This nut rides on a small actuator's screw, Tr 12 x 3, and carries the push rod. It must also work the end switches.

- Rod: a tube, 20 mm outside, with an M18 x 1 thread 12 mm deep. The nut's shoulder seats on its end.
- The rod may be fitted at any angle, and the switches must still work.
- Switch plungers: tips 11.5 mm from the screw's axis, bodies 13.7 mm. They trip at 0.8 mm and allow 2.1 mm. At the stroke's front end a plunger stands 2.3 mm behind the shoulder, at its rear end 5.2 mm.
- The rod is screwed on from the front with the nut already inside the case, so the nut must be held from behind.
- Load: 750 N at 380 rpm, 2 minutes in 10; 2,250 N at a stall.
- Room: 13.6 mm from the axis to the nearest boss in the case wall.
- Greased for life. 4,000 a year.

Running under load on a steel screw with one greasing points to phosphor bronze, turned from bar.

The thread runs through collar and spigot, 17.5 mm, of which 13.7 bear after the countersinks. That is 4.6 turns and 226 mm², so 750 N gives 3.3 MPa. At 0.21 m/s the product is 0.7 MPa m/s, moderate for greased bronze. A stall reaches 10 MPa, standing still.

The collar is the switch cam. It is round, so the rod's angle does not matter. At 26 mm across it would press a plunger 1.5 mm, inside the 2.1 allowed, and it clears the switch bodies by 0.7 mm. It is 7.5 mm long with a 3.5 mm ramp at each end. Each plunger stops 1.2 mm short of its ramp's top, just past the trip point.

The M18 x 1 spigot is 10 mm long, 2 mm less than the tube's thread, so the shoulder seats. Two 2.5 mm holes in the rear face take a pin spanner.

The part in CadQuery (millimetres):

```python
"""Guide nut. Its collar is the cam for the end switches, whichever way the rod is turned."""

from math import radians, tan
import cadquery as cq

FLANK = 15  # ISO 2904 trapezoidal threads
SPANNER_D = 2.5
SMALL_STROKE = 130
SMALL_TUBE_L = 154.5
SMALL_THREAD = 18
SMALL_PITCH = 1
SMALL_SEAM_Z = -3 - SMALL_STROKE
SMALL_NUT_D, SMALL_NUT_L, SMALL_SPIGOT, SMALL_RAMP, SMALL_RISE = 26, 7.5, 10, 3.5, 2.2
SMALL_NUT_Z = SMALL_SEAM_Z + SMALL_TUBE_L
SPANNER_HOLES, SPANNER_DEPTH = [(-8.6, 0), (8.6, 0)], 3  # hold the nut while the rod is screwed on
SPINDLE_D = 12
SMALL_LEAD = 3
SPINDLE_Z = 10


def half_section(*points):
    """The half section of a round piece, from (radius, z) corners."""
    return cq.Workplane("XZ").polyline(points).close()


def bore(d, depth):
    """A blind hole down from z = 0, with the drill's point."""
    r = d / 2
    return half_section((0, 0), (r, 0), (r, -depth), (0, -depth - r * tan(radians(20)))).revolve()


def groove_width(d, lead, r, inside):
    """The width at radius r of a trapezoidal thread's groove, with its share of the flank play."""
    above = r - (d - lead / 2) / 2
    return lead / 2 + (0.15 if inside else 0.05) + 2 * tan(radians(FLANK)) * (-above if inside else above)


def groove_root(d, lead, inside):
    return d / 2 + 0.25 if inside else (d - lead) / 2 - 0.25


def thread_groove(d, lead, inside=False):
    """One turn of a right-hand trapezoidal groove, which starts on +X at z = 0."""
    root, mouth = groove_root(d, lead, inside), (d - lead) / 2 - 0.3 if inside else d / 2 + 0.3
    a, b = (groove_width(d, lead, r, inside) / 2 for r in (root, mouth))
    path = cq.Wire.makeHelix(lead, lead, d / 2)
    return half_section((root, -a), (mouth, -b), (mouth, b), (root, a)).sweep(path, isFrenet=True)


def stub(thread, pitch, z, length, way):
    """The outline of a threaded stub from its shoulder at z, with relief and lead-in."""
    r, neck = thread / 2, thread / 2 - 0.75 * pitch
    return [(neck, z), (neck, z + way * 1.5 * pitch), (r, z + way * 1.5 * pitch), (r, z + way * (length - 0.75 * pitch)), (neck, z + way * length)]


def threaded(blank, d, lead, z0, z1, phase=0, inside=False):
    """Blank with a trapezoidal groove cut from z0 to z1; the groove crosses +X at z = phase."""
    first, last = int((z0 - phase) // lead) - 1, int((z1 - phase) // lead) + 1
    groove = thread_groove(d, lead, inside).val()
    turns = [groove.moved(cq.Location((0, 0, phase + k * lead))) for k in range(first, last + 1)]
    return cq.Workplane(obj=blank.val().cut(*turns)).clean()


def nut_bore(d, lead, z0, z1):
    """The core of a trapezoidal nut, from z1 to z0, countersunk past the thread's root at both ends."""
    core, mouth = (d - lead) / 2, groove_root(d, lead, True) + 0.15
    return [(mouth, z1), (core, z1 - mouth + core), (core, z0 + mouth - core), (mouth, z0)]


SMALL_NUT_PHASE = (SPINDLE_Z + SMALL_LEAD / 2 - SMALL_NUT_Z) % SMALL_LEAD
SMALL_NUT = [*reversed(stub(SMALL_THREAD, SMALL_PITCH, 0, SMALL_SPIGOT, -1)), (SMALL_NUT_D / 2 - SMALL_RISE, 0), (SMALL_NUT_D / 2, SMALL_RAMP), (SMALL_NUT_D / 2, SMALL_NUT_L - SMALL_RAMP), (SMALL_NUT_D / 2 - SMALL_RISE, SMALL_NUT_L)]

blank = half_section(*SMALL_NUT, *nut_bore(SPINDLE_D, SMALL_LEAD, -SMALL_SPIGOT, SMALL_NUT_L)).revolve()
for x, y in SPANNER_HOLES:
    blank = blank.cut(bore(SPANNER_D, SPANNER_DEPTH).translate((x, y, SMALL_NUT_L)))

result = threaded(blank, SPINDLE_D, SMALL_LEAD, -SMALL_SPIGOT, SMALL_NUT_L, SMALL_NUT_PHASE, inside=True)
```
